Intermediate shaft of a two-stage gear unit in a vehicle's drive wheel, running in oil at 729 rpm. Torque is 20 Nm, with peaks of 40 Nm in both directions.

Take z from one shaft end. Ball bearings 17 × 40 × 12 sit at z 0 to 12 and z 65 to 77. At z 15 to 41 the shaft drives a gear with 47 teeth, normal module 2, 20 degrees pressure angle, 15 degrees right-hand helix and profile shift −0.35, at 62.1 mm centre distance. At z 44 to 60 it carries the driven gear: 20 mm bore, 16 mm wide, with a keyway for a 6 × 6 × 14 key. A loose spacer fills z 60 to 65. Yearly need: 400.

The centre distance leaves 13 teeth for the pinion, left-hand, with a shift of +0.35 that avoids undercut. Its root is only 23.3 mm across. A separate pinion on a 20 mm seat would have its keyway at 12.8 mm from the axis, outside the 11.7 mm root radius. So pinion and shaft are one piece.

The teeth need a hard case and the shaft a tough core, which 16MnCr5 gives. It is turned, hobbed and hardened, then ground and honed between its centre holes.

The teeth run from z 14 to 44. They overlap the mating gear on both sides, and their end face is the shoulder for the driven gear. Beyond it the diameters fall from 20 to 17 mm, so gear, spacer and bearing slide on from that end. A 22 mm shoulder locates the other bearing. The driven gear is pressed on 0.03 mm tight, with the key in a seat 3.5 mm deep.

The inner corners at z 12, 44 and 59.8 have a radius of 0.4 mm. A grinding wheel cannot cut them sharp, and sharp corners would raise the stress in a shaft whose load reverses. The radius stays inside the bearing's 0.6 mm corner and the 0.5 mm chamfer of the driven gear's bore. The last one runs 0.2 mm under the spacer, where the 0.3 mm chamfer of the spacer's bore clears it.

The model, in build123d:

```python
"""Pinion shaft."""

import math
from build123d import *

EDGE = 0.5  # lead-in chamfer
SEAT_FIT = 0.01
PRESS_FIT = 0.03
SEAL_LEAD = 1.25
SEAL_LEAD_ANGLE = 20
CENTRE_D = 4  # 60 degree centre holes
HELIX, PRESSURE_ANGLE, BACKLASH = 15, 20, 0.08
FAST_W = 16
SLOW_MODULE = 2
LAY_PINION_TEETH = 13
SLOW_SHIFT = 0.35
SLOW_W = 26
PINION_OVERHANG = 1
LAY_PINION = dict(module=SLOW_MODULE, teeth=LAY_PINION_TEETH, shift=SLOW_SHIFT, helix=-HELIX)
B6203 = (17, 40, 12)
LAY_KEY = (6, 6, 14, 3.5, 2.8)
BOX_T = 76
S_LAY = 2
PLATEAU_H = 9
LAY_SEAT_D = 20
LAY_SHOULDER_D = 22
CORNER_R = 0.4  # inner corners of the ground seats, inside the bearing's 0.6 and the gear's 0.5
S_SLOW, S_FAST = 17, 46
S_LAY_BEARING = BOX_T - PLATEAU_H
DOWN = (Align.CENTER, Align.CENTER, Align.MAX)


def polar(radius, angle):
    return radius * math.cos(math.radians(angle)), radius * math.sin(math.radians(angle))


def outline(corners, plane=Plane.XY):
    """A polygon; a third number rounds that corner."""
    with BuildSketch(plane) as sketch:
        with BuildLine():
            Polyline(*[corner[:2] for corner in corners], close=True)
        make_face()
        for x, y, radius in (corner for corner in corners if len(corner) > 2):
            fillet(sketch.vertices().sort_by_distance((x, y, 0))[0], radius)
    return sketch.sketch


def half_section(outside, inside=None):
    """The section to revolve, between two contours of (diameter, z) that both run toward +z."""
    inside = inside or [(0, outside[0][1]), (0, outside[-1][1])]
    return outline([(d / 2, *rest) for d, *rest in outside + inside[::-1]], Plane.XZ)


def steps(start, rows, origin=0, bore=False, edge=EDGE, track=None):
    """The contour of a shaft or bore through rows of (diameter, end), with its free edges chamfered; the diameter track has a seal's lead."""
    contour, way = [], 1 if bore else -1
    for k, (d, end) in enumerate(rows):
        for z, neighbour, inward in ((start, k - 1, 1), (end, k + 1, -1)):
            size = min(edge, way * (rows[neighbour][0] - d) / 4) if 0 <= neighbour < len(rows) else edge
            rise, run = (SEAL_LEAD, SEAL_LEAD / math.tan(math.radians(SEAL_LEAD_ANGLE))) if d == track else (size, size)
            corner = [(d + 2 * way * rise, z - origin), (d, z - origin + inward * run)] if size > 0.1 else [(d, z - origin)]
            contour += corner[::inward]
        start = end
    return contour


def centre_holes(start=None, end=None):
    for z, turn in ((start, 180), (end, 0)):
        if z is not None:
            with Locations(Location((0, 0, z), (turn, 0, 0))):
                Cone(0, CENTRE_D / 2, CENTRE_D / 2 / math.tan(math.radians(30)), align=DOWN, mode=Mode.SUBTRACT)


def key_seat(key, shaft_d, z):
    """The floor of a shaft's keyway, facing +x."""
    with BuildSketch(Plane((shaft_d / 2 - key[3], 0, z), (0, 0, 1), (1, 0, 0))) as sketch:
        SlotOverall(key[2], key[0])
    return sketch.sketch


def pitch_d(gear):
    return gear["module"] * gear["teeth"] / math.cos(math.radians(gear["helix"]))


def tip_d(gear):
    return pitch_d(gear) + 2 * gear["module"] * (1 + gear["shift"])


def root_d(gear):
    return tip_d(gear) - 4.5 * gear["module"]


def lead(gear):
    return math.pi * pitch_d(gear) / math.tan(math.radians(gear["helix"]))


def half_tooth(gear, d, backlash=BACKLASH):
    """Half the angle that an involute tooth takes at the diameter d."""
    normal = math.radians(PRESSURE_ANGLE)
    across = math.atan(math.tan(normal) / math.cos(math.radians(gear["helix"])))
    there = math.acos(min(1, pitch_d(gear) * math.cos(across) / d))
    at_pitch = (math.pi / 2 + 2 * gear["shift"] * math.tan(normal)) / gear["teeth"] - backlash / pitch_d(gear)
    return math.degrees(at_pitch + math.tan(across) - across - math.tan(there) + there)


def toothed(gear, z, turn=0):
    """A gear's section at z, with a tooth at the angle turn."""
    ds = [root_d(gear) + (tip_d(gear) - root_d(gear)) * k / 5 for k in range(6)]
    step = 360 / gear["teeth"]
    with BuildSketch(Plane.XY.offset(z)) as sketch:
        with BuildLine():
            for middle in (turn + step * k for k in range(gear["teeth"])):
                rising = [polar(d / 2, middle - half_tooth(gear, d)) for d in ds]
                falling = [polar(d / 2, middle + half_tooth(gear, d)) for d in reversed(ds)]
                Spline(*rising)
                ThreePointArc(rising[-1], polar(ds[-1] / 2, middle), falling[0])
                Spline(*falling)
                ThreePointArc(falling[-1], polar(ds[0] / 2, middle + step / 2), polar(ds[0] / 2, middle + step - half_tooth(gear, ds[0])))
        make_face()
    return sketch.sketch


def helical_teeth(gear, start, end, middle):
    """Teeth from start to end; at z = middle one of them points along +x."""
    twist = 360 / lead(gear)
    face = toothed(gear, start, twist * (start - middle)).face()
    return Solid.extrude_linear_with_rotation(face, (0, 0, start), (0, 0, end - start), twist * (end - start))


S_LAY_BOSS = S_LAY + B6203[2]
LAY_TEETH = (S_SLOW - PINION_OVERHANG - S_LAY, S_FAST - S_LAY)
LAY_KEY_Z = S_FAST + FAST_W / 2 - S_LAY


def lay_shaft_contour(pinion_d):
    journal, seat, seat_end = B6203[0] + SEAT_FIT, LAY_SEAT_D + PRESS_FIT, S_FAST + FAST_W - 0.2
    inner_corners = [(journal, S_LAY_BOSS - S_LAY), (seat, S_FAST - S_LAY), (journal, seat_end - S_LAY)]
    contour = steps(S_LAY, [(journal, S_LAY_BOSS), (LAY_SHOULDER_D, S_SLOW - PINION_OVERHANG), (pinion_d, S_FAST),
                            (seat, seat_end), (journal, S_LAY_BEARING + B6203[2])], origin=S_LAY)
    return [(*corner, CORNER_R) if corner in inner_corners else corner for corner in contour]


with BuildPart() as shaft:
    revolve(half_section(lay_shaft_contour(LAY_SHOULDER_D + 0.2)), Axis.Z)
    add(helical_teeth(LAY_PINION, *LAY_TEETH, S_SLOW + SLOW_W / 2 - S_LAY))
    extrude(key_seat(LAY_KEY, LAY_SEAT_D, LAY_KEY_Z), LAY_KEY[1], mode=Mode.SUBTRACT)
    centre_holes(0, S_LAY_BEARING + B6203[2] - S_LAY)

result = shaft.part
```
